The heater of a doner machine, 66 kg with its carriage, slides on a 20 mm round bar. Two plates across the bar, one near each end of the carriage, hold its bushes. Design that plate: two a machine, 300 a year.

Seen along the bar, with its axis as datum:
- The carriage's inner side plate has its face 24 mm to the left. The outer one, 4 mm thick, has its face 22 mm to the right. Both are joined to your plate, and the outer one may be cut to suit it.
- The bush is flanged bronze, 24 mm outside, with 14 mm under its flange. It is pressed in, and the flange is 28 mm across and 2 mm thick.
- A fixed beam lies 32 mm below the axis. The heater's floor is 42 mm above.

At worst one plate carries 400 N downward. The heater creeps at 15 mm/s. The place is hot and greasy.

The plate ties two side plates together and holds a bush square to the bar. I cut it by laser from 10 mm 304 stainless. That thickness gives the bush a long seat, with 4 mm of its 14 left over, and stands firm for welding on both sides.

It is 46 mm wide, to fill the gap between the side plates. It reaches from 28 mm below the axis to 35 mm above. That clears the beam by 4 mm and the heater's floor by 7 mm.

The bore is 24 mm, with at least 10 mm of metal round it. That is its finished size, as the program draws it. A laser-cut bore in 10 mm plate is off by a tenth of a millimetre or so, too much for a pressed bush, and welding pulls the two plates out of line. So the laser must cut it at 23 mm, and once the carriage is welded both plates are bored to 24 H7 in one set-up. On the bush, 400 N over 20 × 16 mm is 1.3 MPa, which is light for bronze at this speed.

On the right a tab 32 mm high stands out by 4 mm, the thickness of the outer side plate. It keys into a notch there, so the plate is located before anything is welded.

The part in CadQuery (millimetres):

```python
"""Bush plate. The bar's axis runs along y at x = 360, z = 312; z is up. The bore is drawn at its finished size."""

import cadquery as cq

RIB = 4
SLAB = 10

BASE_X = 340
BEAM_X = BASE_X + 20
BAR_Z = 312
SLIDE_BUSH_D = 24
BUSH_TAB = (296, 328)  # the tab's lower and upper edges; it keys into a notch of the outer side plate
CARRIAGE_X, CARRIAGE_LOW, CARRIAGE_TOP = (BEAM_X - 24, BEAM_X + 22), 284, 347  # between the two side plates

(left, right), (low, high) = CARRIAGE_X, BUSH_TAB
result = (
    cq.Workplane("XZ")
    .polyline([
        (left, CARRIAGE_LOW),
        (right, CARRIAGE_LOW),
        (right, low),
        (right + RIB, low),
        (right + RIB, high),
        (right, high),
        (right, CARRIAGE_TOP),
        (left, CARRIAGE_TOP),
    ])
    .close()
    .moveTo(BEAM_X, BAR_Z)
    .circle(SLIDE_BUSH_D / 2)
    .extrude(-SLAB)
)
```
